- Closes the battery bay of a toy remote. A child must not open it without a tool, and its screw must never come loose from it.
- Datum: midway between the sticks' centres, Y toward the shoulder keys, heights inward from the back face.
- Bay: 50.6 × 22, centred at (0, −2.5), in a wall 1.6 thick. Beyond its +Y edge, behind that wall, there are slots at X = ±13, 5.6 wide at the wall and reaching to Y = 10.6 there.
- The door lies in a recess round the bay: 1.3 deep, 53.4 wide, from Y = −15.3 to 8.9, with room for an ear at the screw.
- Screw: 2.2 mm thread, 10 long, with a 1.5 neck for the first 5.5 under a 4.2 head. It enters a boss at (0, −17.9), whose mouth is at 3.0; a 2.7 bore leads to the pilot, which starts at 7.5.
- Two AAA cells, up to 10.5 across: axes at height 6.6, Y = 3.2 and −8.2.
- Opened every few weeks by an adult.
- 100,000 needed a year.

One screw is enough if the far edge hooks in. Two tongues, 5 mm wide and 1 mm thick, reach 1.8 mm past that edge, with 0.2 mm between them and the wall they hook behind. The door swings in on them.

The plate is 53 × 23.8 mm and 1.3 thick, with an ear for the screw. It is moulded in ABS on a two-plate tool; the parting steps up under each tongue, which saves a slide.

In the ear, the head sinks into a 2 mm deep recess. Below is a 1 mm lip with a 1.8 mm hole. The 2.2 mm thread is forced through once; the 1.5 mm neck then turns freely, and the screw can't fall out. Undone, it serves as a handle.

Two cross ribs with 10.5 mm arcs cradle the cells.

The part in CadQuery (millimetres):

```python
"""Battery door."""

import cadquery as cq

CASE_WALL = 1.6
AAA_D = 10.3
AAA_MOST_D = 10.5
BAY_L = 50.6
BAY_W = 22
BAY_Y = -2.5
BAY_ROOF = 12.2
DOOR_T, DOOR_LEDGE, DOOR_PLAY, TONGUE_X, TONGUE_W = 1.3, 1.2, 0.2, 13, 5
DOOR_SCREW_Y = BAY_Y - BAY_W / 2 - 4.4
CELL_PITCH, CELL_Z = 11.4, BAY_ROOF - 0.45 - AAA_D / 2
DOOR_SCREW_SEAT, DOOR_LIP, DOOR_LIP_D = 2.0, 1.0, 1.8  # the door's screw is turned through this lip once, and then stays behind it
CELLS_Y = (BAY_Y + CELL_PITCH / 2, BAY_Y - CELL_PITCH / 2)


def door_plate():
    """The door's outline, with the ear for its screw."""
    hinge, ledge = BAY_Y + BAY_W / 2 + 0.2, BAY_Y - BAY_W / 2 - 0.4 - DOOR_LEDGE
    plate = (
        cq.Workplane("XY", origin=(0, (hinge + ledge) / 2, 0))
        .box(BAY_L + 2 * DOOR_LEDGE, hinge - ledge, DOOR_T, centered=(True, True, False))
        .edges("|Z")
        .fillet(0.6)
    )
    ear = (
        cq.Workplane("XY", origin=(0, DOOR_SCREW_Y + 1, 0))
        .box(7, 8.4, DOOR_T, centered=(True, True, False))
        .edges("|Z")
        .fillet(3)
    )
    return plate.union(ear)


def make_battery_door():
    edge, under = BAY_Y + BAY_W / 2 + 0.2, CASE_WALL + DOOR_PLAY
    cells = (
        cq.Workplane("YZ")
        .pushPoints([(y, CELL_Z + (AAA_MOST_D - AAA_D) / 2) for y in CELLS_Y])
        .circle(AAA_MOST_D / 2)
        .extrude(1, both=True)
    )
    cradle = (
        cq.Workplane("YZ")
        .center(BAY_Y, DOOR_T + 1.4 / 2)
        .rect(CELL_PITCH + 6.4, 1.4)
        .extrude(0.55, both=True)
        .cut(cells)
    )
    tongue = (
        cq.Workplane("YZ")
        .polyline([
            (edge - 1.4, DOOR_T),
            (edge, DOOR_T),
            (edge, under),
            (edge + 1.8, under),
            (edge + 1.8, under + 0.6),
            (edge + 1, under + 1),
            (edge - 0.9, under + 1),
        ])
        .close()
        .extrude(TONGUE_W / 2, both=True)
    )
    screw_boss = (
        cq.Workplane("XY", origin=(0, DOOR_SCREW_Y, 0))
        .circle(3.15)
        .extrude(DOOR_SCREW_SEAT + DOOR_LIP)
    )
    screw_hole = (
        cq.Workplane("XZ", origin=(0, DOOR_SCREW_Y, 0))
        .polyline([
            (0, 0),
            (2.25, 0),
            (2.2, DOOR_SCREW_SEAT),
            (DOOR_LIP_D / 2 + 0.15, DOOR_SCREW_SEAT),
            (DOOR_LIP_D / 2, DOOR_SCREW_SEAT + 0.15),
            (DOOR_LIP_D / 2, 4),
            (0, 4),
        ])
        .close()
        .revolve(360, (0, 0, 0), (0, 1, 0))
    )

    door = door_plate().union(screw_boss).cut(screw_hole)
    for side in (-1, 1):
        door = door.union(cradle.translate((side * TONGUE_X / 2, 0, 0)))
        door = door.union(tongue.translate((side * TONGUE_X, 0, 0)))
    return door


result = make_battery_door()
```
